A grapple's jaw swings about 126° on a fixed, quenched and tempered pin of 39.85 mm, 39.89 with its chrome. Between the pin and the jaw's steel boss we need a bearing.

The boss has a 44 mm H7 bore and is 47 mm long, running between frame plates with 1 mm of float on each side. A grease nipple enters the boss 27 mm from its inner end. In a normal grip the radial load is about 117 kN. If one jaw jams it reaches 242 kN, but then nothing turns. Movement is slow, a few seconds at a time, with mud and grit about and no seals at the ends. Worn bearings are changed in a workshop. 1,200 a year are needed.

High load, slow swinging and dirt point to a greased plain bush. Of the 47 mm, the grease groove and the bore's chamfers take 3.8. Over the 40 × 43.2 mm left, the normal grip gives 68 MPa, which drawn phosphor bronze carries. The jammed case gives 140 MPa; I accept that only because the joint stands still.

The bush fills the boss's whole 47 mm, since any shortening raises the pressure. Its wall is 2 mm, between pin and seat. It is turned from bronze tube 0.08 over the seat, with its bore as much over, so that it closes to size when pressed in. Then 0.11 mm of play remains on the chromed pin.

A 3 mm hole sits under the nipple, 3.5 mm off the bush's middle, and feeds a groove 3 wide and 0.6 deep all the way round. Fresh grease leaves at both ends and takes the grit with it. The outer edges have 0.6 mm chamfers for pressing in.

CAD program (CadQuery, mm):

```python
"""Long bush. It is pressed in flush, with its hole under the boss's nipple.
The origin is at the bush's middle, and z points to the boss's outer end."""

import cadquery as cq

FLOAT = 1
TINE_T = 15
INNER_T = 15  # thickness of the frame plate at the boss's inner end
INNER_PLATE_Y, INNER_TINE_Y, OUTER_TINE_Y, OUTER_PLATE_Y = 131, 155, 178, 195
BOSS_Y = INNER_PLATE_Y + INNER_T + FLOAT
BOSS_L = OUTER_PLATE_Y - FLOAT - BOSS_Y
PIN_BORE = 40
SEAT_D = 44
GREASE_W = 3
GREASE_DEPTH = 0.6
GREASE_HOLE = 3
LONG_BUSH_L = BOSS_L
BUSH_PRESS = 0.08  # the bore is as much over, and closes to size as the bush is pressed in
BUSH_EDGE, BUSH_MOUTH = 0.6, 0.4


def sleeve(outer, bore, start, end, edge, mouth):
    """A sleeve with chamfered ends."""
    ro, ri = outer / 2, bore / 2
    return (
        cq.Workplane("XZ")
        .polyline([(ri + mouth, start), (ro - edge, start), (ro, start + edge), (ro, end - edge),
                   (ro - edge, end), (ri + mouth, end), (ri, end - mouth), (ri, start + mouth)])
        .close()
        .revolve(360, (0, 0), (0, 1))
    )


COLLAR = (INNER_TINE_Y + TINE_T - BOSS_Y, OUTER_TINE_Y - BOSS_Y)
BOSS_NIPPLE_Z = sum(COLLAR) / 2
LONG_BUSH_GROOVE = BOSS_NIPPLE_Z - BOSS_L / 2
bore = PIN_BORE + BUSH_PRESS
seat = SEAT_D + BUSH_PRESS
length = LONG_BUSH_L
groove_at = LONG_BUSH_GROOVE

ring = sleeve(seat, bore, -length / 2, length / 2, BUSH_EDGE, BUSH_MOUTH)
groove = (
    cq.Workplane("XY", origin=(0, 0, groove_at - GREASE_W / 2))
    .circle(bore / 2 + GREASE_DEPTH)
    .extrude(GREASE_W)
)
hole = cq.Workplane("YZ", origin=(0, 0, groove_at)).circle(GREASE_HOLE / 2).extrude(seat)

result = ring.cut(groove).cut(hole)
```
